- A scissor guides the lifting platform of a car carrier. Its arms turn on pins, and each pin is held by two of these parts, one on either side of the arm.
- The pin is 40 mm in diameter. Its axis lies 40 mm from the flat steel surface on which the part stands.
- The arm's end is 25 mm thick with a radius of 37.5 mm. The two parts stand 36 mm apart, face to face.
- A tube, 100 mm wide along the arm and 60 mm high, is welded to the arm's inner face and passes the inner of the two parts. It begins 50 mm from the pin's axis and swings with the arm, which stands at 10 to 37 degrees to that surface.
- The pin's head and its keeper are 52 mm discs that bear on the outer faces.
- Worst load, with the raised platform propped and the drive pulling against it: about 30 kN on each part, mostly parallel to that surface.
- The same part must serve on the floor and, upside down, under the platform.
- Needed: 800 a year.

With 800 a year and a load in one plane, a flat piece cut from 12 mm S355 plate is enough.

The lug is welded on. The load acts 40 mm above the weld, so the foot is the place to check. It is 84 mm wide: 30 kN x 40 mm on 14,100 mm³ gives 85 MPa. The pin presses on 12 x 40 mm, or 63 MPa.

The hole is 40.3 mm, so the pin still enters when two welded lugs are slightly out of line. Some 22 mm of metal remains beside the hole and 16 mm beyond it. The far corners are rounded at 34 mm, so that the arm's tube swings past with over 7 mm to spare; square corners would hit it. The outline still backs the whole 52 mm disc.

The outline is symmetrical, so there is no left or right version.

The part in FreeCAD (millimetres):

```python
"""Pivot lug, lying flat. The origin is on the pin's axis; Y points away from the surface on which the lug stands, and its foot is at Y = -40."""

import FreeCAD as App
import Part
from FreeCAD import Vector

PLATE = 12  # the usual plate of frame and fixture
PIN_D = 40
TRACK = (80, 35)

foot = TRACK[0] / 2
lug = Part.makeBox(84, foot + 36, PLATE, Vector(-42, -foot, 0))
corners = [e for e in lug.Edges if e.BoundBox.ZLength > PLATE / 2 and e.CenterOfMass.y > 0]
lug = lug.makeFillet(34, corners)
lug = lug.cut(Part.makeCylinder((PIN_D + 0.3) / 2, PLATE + 2, Vector(0, 0, -1)))

result = lug
Part.show(result)
```
